Under an exchangeable test fixture, fine probe tails and their wires hang exposed. They need a guard that also holds the fixture's connector, so that one plug disconnects the whole fixture.

Sizes in mm from the middle of the fixture plate's underside:

- M4 threads at 30 either side and 42 front and rear.
- Eight probe tails reach 14 down, within 16 either side and 8 front and rear.
- A 25-way D-sub socket faces down on the centre: body 39 × 10, M3 screws 47 apart along the longer way. Its rear stands 7 above its mounting face.
- Keep at least 20 between tails and socket for wiring.
- The fixture is lowered through a window 120 wide and 108 deep.
- Plugging takes about 80 N by hand.
- The wires must be reachable for repair.
- Need: 80 a year.

A hat section answers most of this: a floor for the socket, two walls and two feet against the plate. I fold it from 1.5 mm aluminium 5052-H32, which bends without cracking and needs no coat. The ends stay open, so the wires can be reached without taking anything apart.

It is 45 mm high. The tails end 31 mm above the floor's underside and the socket's rear stands at 8.5 mm, leaving 22.5 mm for wiring. The floor is 84 mm long and the walls are 64 mm apart outside. With 20 mm feet the hat is 101 mm deep and passes the 108 mm window.

The 40 × 11 mm cut-out for the socket leaves a strip 22 mm wide at each end, 18.6 mm across the screw hole. At 40 N a strip over about 61 mm, that is 40 × 61 / 4 / (18.6 × 1.5² / 6) = 87 MPa, under half of what this temper yields at.

The part in CadQuery (millimetres):

```python
"""Fixture box. A hat that guards the probes' tails and carries their connector; the origin is under its floor."""

import cadquery as cq

SKIN = 1.5
CLEAR = {3: 3.4, 4: 4.5, 5: 5.5, 6: 6.6, 8: 9}  # ISO 273, medium
FLANGE = 20
BOX_L, BOX_W, BOX_H, BOX_SCREWS = 84, 64, 45, (60, 84)
DSUB_CUT = (40, 11)
DSUB_SCREWS = 47

wall = BOX_W / 2  # outer face of the side wall
rim = wall - SKIN + FLANGE  # free edge of the flange

# Half of the bent sheet's section, from the middle of the floor to the rim
box = (
    cq.Workplane("YZ")
    .moveTo(0, 0)
    .lineTo(wall - 2 * SKIN, 0)
    .tangentArcPoint((wall, 2 * SKIN), relative=False)
    .lineTo(wall, BOX_H - 2 * SKIN)
    .tangentArcPoint((wall + SKIN, BOX_H - SKIN), relative=False)
    .lineTo(rim, BOX_H - SKIN)
    .lineTo(rim, BOX_H)
    .lineTo(wall + SKIN, BOX_H)
    .tangentArcPoint((wall - SKIN, BOX_H - 2 * SKIN), relative=False)
    .lineTo(wall - SKIN, 2 * SKIN)
    .tangentArcPoint((wall - 2 * SKIN, SKIN), relative=False)
    .lineTo(0, SKIN)
    .close()
    .extrude(BOX_L / 2, both=True)
    .mirror("XZ", union=True)
)

# Connector opening
dsub = cq.Workplane("XY").rect(*DSUB_CUT).extrude(SKIN).edges("|Z").fillet(2)
box = box.cut(dsub)

# Screw holes, in the flanges and beside the connector
box = (
    box.faces("<Z")
    .workplane(origin=(0, 0, 0))
    .rarray(*BOX_SCREWS, 2, 2)
    .hole(CLEAR[4])
    .faces("<Z")
    .workplane(origin=(0, 0, 0))
    .rarray(DSUB_SCREWS, 1, 2, 1)
    .hole(CLEAR[3])
)

result = box
```
